Gear play in a rack drive is set by pushing the drive's mounting plate toward the rack, and this small piece is what the adjustment pushes from. The mounting plate is 18 mm thick and slides on a flat seat; its edge is 62 mm from the pinion's axis in mesh and 69 mm when backed off. The same seat has two M8 threads 81.1 mm from the axis, 18 mm to each side, and on the tightest drive ends at 95 mm. Tooth forces push the plate back with up to 3.4 kN. The setting must be fine, hold under vibration and be reachable with a spanner. With three drives per robot, 300 are needed a year.

An M8 screw through the block, pushing on the plate's edge, moves it 1.25 mm a turn and can be locked with a nut. The thread sits 9.5 mm above the seat, close to the middle of the 18 mm plate, so the push does not lift it.

Bright bar of 22.2 × 19.05 mm gives both faces without milling. Across the 22.2 mm the thread is nearly three diameters long, and the block stays 1 mm clear of the backed-off plate and inside the seat's edge.

Two 9 mm holes at ±18 mm take the holding screws. At about 17 kN each and a friction of 0.15 they resist 5.1 kN, more than the 3.4 kN. A length of 57 mm leaves 6 mm outside each hole.

C45 keeps the much-used thread from wearing. The block is sawn, drilled, tapped and zinc plated.

The model, in CadQuery:

```python
"""Mesh block. Origin on the seat, midway between the holding screws and 81.1 mm from the pinion's axis; +y points away from the rack."""

import cadquery as cq

CLEARANCE = {3: 3.4, 4: 4.5, 5: 5.5, 6: 6.6, 8: 9, 10: 11, 12: 13.5, 16: 17.5, 20: 22}
PUSHER_L, PUSHER_W, PUSHER_H = 57, 22.225, 19.05
PUSHER_BOLTS = [(-18, 0), (18, 0)]

pusher = (
    cq.Workplane("XY")
    .box(PUSHER_L, PUSHER_W, PUSHER_H, centered=(True, True, False))
    .cut(
        cq.Workplane("XY")
        .pushPoints(PUSHER_BOLTS)
        .circle(CLEARANCE[8] / 2)
        .extrude(PUSHER_H)
    )
    .cut(
        cq.Workplane("XZ", origin=(0, PUSHER_W / 2, PUSHER_H / 2))
        .circle(8 / 2)
        .extrude(PUSHER_W)
    )
)

result = pusher
```
